- Carries small electronics above a robot's deck, and comes off quickly to reach a service lid below.
- Datum: middle of the rear of two cross bars, both 40 mm wide and level on top. The front bar is 370 mm ahead. M6 nuts sit in both at y = ±150.
- Load rails run lengthwise from y = ±240 outward and must stay free.
- To carry: a router 205 x 150 mm, 0.33 kg (two M4, 170 apart); a computer 105 x 105 mm, 0.63 kg (two M4 on the corners of an 80 mm square); an inertial unit on a post (one M4); a rod antenna (M6 socket).
- Leads come up from the deck at (190, -75), through a grommet for a 30 mm hole.
- Bumps to 2 g, rain; 250 a year.

A flat plate over both bars does the job, so it is laser-cut and needs no bend. It measures 450 x 388 mm, which leaves 46 mm to each load rail for hands and leads.

The load is about 1.1 kg, or 11 N. Across 370 mm, a 2 mm sheet 388 mm wide sags 0.6 mm under it, and at 2 g the stress is about 8 MPa. By that sag it rings at some 20 Hz, so the inertial unit's signal is to be tested in driving; folded edges would stiffen the sheet if need be.

The router goes over the rear bar's side and the computer near the front bar, with the lead hole between them, so both are reached by short cables. Inertial unit and antenna stand along the right edge, away from the router. All units are screwed from below through 4.5 mm holes; the antenna has a 6.6 mm hole.

Four M6 screws from above free the shelf with everything on it, once the three leads from the deck are unplugged, two at the router and one at the computer, and slipped out through the grommet. 5052-H32 stands rain bare, so it gets no coating.

The model, in CadQuery:

```python
"""Equipment shelf. X forward, Y left; the origin lies level with the bars' tops, 220 mm ahead of the rear bar's middle, the brief's datum."""

import cadquery as cq

GROMMET_HOLE = 30
SHEET = 2
FEET = {"router": [(-85, 0), (85, 0)], "top computer": [(-40, -40), (40, 40)]}
DECK_REAR = -280
DECK_WAYS = [(-32, -150), (-30, -75)]
BAR = 40
POST_X = 150
FRAME_L = POST_X + BAR / 2 - DECK_REAR
TIES = (-220, POST_X)
SHELF_Y = 194
SHELF_SCREWS = (-150, 150)
ROUTER_AT, TOP_COMPUTER_AT, IMU_AT, WHIP_AT = (-174, -25), (64, 0), (70, -140), (88, -185)


def about(centre, points):
    return [(centre[0] + x, centre[1] + y) for x, y in points]


holes = {6.6: [(x, y) for x in TIES for y in SHELF_SCREWS] + [WHIP_AT], GROMMET_HOLE: DECK_WAYS[1:],
         4.5: about(ROUTER_AT, FEET["router"]) + about(TOP_COMPUTER_AT, FEET["top computer"]) + [IMU_AT]}
shelf = (
    cq.Workplane("XY", origin=(DECK_REAR + FRAME_L / 2, 0, 0))
    .box(FRAME_L, 2 * SHELF_Y, SHEET, centered=(True, True, False))
    .edges("|Z")
    .fillet(6)
)
for d, spots in holes.items():
    shelf = shelf.faces(">Z").workplane(origin=(0, 0, 0)).pushPoints(spots).hole(d)

result = shelf
```
